In a crawler's camera lift a nut moves in a straight line and pushes a forked crank, which swings. This part joins them on each side of the nut.

Datum: the inner face of the crank's cheek.

- Cheek: bronze, 5.7 mm thick, with an 8 mm hole. A housing wall runs 0.5 mm beyond its outer face.
- Nut: bronze, its side 0.3 mm from the datum. An upright slot in it is 10.06 mm wide and 3 mm deep.
- The hole's centre moves between 2 mm above and 1.5 mm below the screw's axis. The slot is open at both ends, 9 mm above that axis and 10.5 mm below it.
- The crank swings 58 degrees against the nut.
- Force: 470 N, square to the slot's sides. Slow motion in grease.
- 400 a year.

A plain pin would turn well in the cheek but touch the slot along a line only. So I split the two motions: a round stub turns in the cheek, and a head with two flats slides in the slot.

The head is 14 mm round, about as large as the nut's upper edge allows at the end of the stroke. Milled to 10 mm across, it has flats 9.8 mm long. With 2.9 mm inside the slot the pressure is 470 / (9.8 x 2.9) = 17 MPa. The stub, 7.96 mm thick and 5.5 mm long, sees about 11 MPa on average. But the slot pushes 1.75 mm outside the cheek, 4.5 mm from the stub's middle, and the hole must keep the shoe from tipping. That makes up to 10.7 x (1 + 6 x 4.5 / 5.5) = 63 MPa at the hole's mouth. Phosphor bronze yields at well over 100 MPa, so the hole holds, but its mouth wears first. Within the stub's play of 0.04 mm the shoe leans by up to 0.4 degrees, so the 17 MPa is a mean too: until they have bedded in, the flats bear mainly at the slot's mouth.

Both neighbours are bronze, so the shoe is of toughened 42CrMo4. It needs no fastener: slot floor and cheek keep it in place, with 0.1 mm free at the slot's floor. The stub ends 0.2 mm inside the cheek. Turning gives the whole shape but for the two flats.

CAD program (build123d, mm):

```python
"""Shoe. Its stub turns in the crank, whose cheek begins at z = 0; the flats of its round head slide in the nut."""

from build123d import *

SLIP = 0.04  # play of a pilot, a journal or a bonded seat
CRANK_W = 34
CRANK_GAP = 22.6
NUT = (20, 22, 19.5)
NUT_SLOT = 3
SHOE_D, SHOE_FLATS, SHOE_STUB = 14, 10, 8


def section(*points):
    """Half section of a round piece through (diameter, z) points; a third number chamfers that corner."""
    corners, outline = [Vector(p[0] / 2, 0, p[1]) for p in points], []
    for k, p in enumerate(points):
        here, neighbours = corners[k], (corners[k - 1], corners[(k + 1) % len(points)])
        outline += [here + (n - here).normalized() * p[2] for n in neighbours] if len(p) > 2 else [here]
    return Face(Wire.make_polygon(outline))


head, stub = (CRANK_GAP - NUT[1]) / 2 + NUT_SLOT - 0.1, (CRANK_W - CRANK_GAP) / 2 - 0.2
with BuildPart() as shoe:
    revolve(section((0, -head), (SHOE_D, -head), (SHOE_D, 0), (SHOE_STUB - SLIP, 0), (SHOE_STUB - SLIP, stub, 0.4), (0, stub)), Axis.Z)
    Box(SHOE_FLATS, 2 * SHOE_D, 2 * SHOE_D, mode=Mode.INTERSECT)

result = shoe.part
```
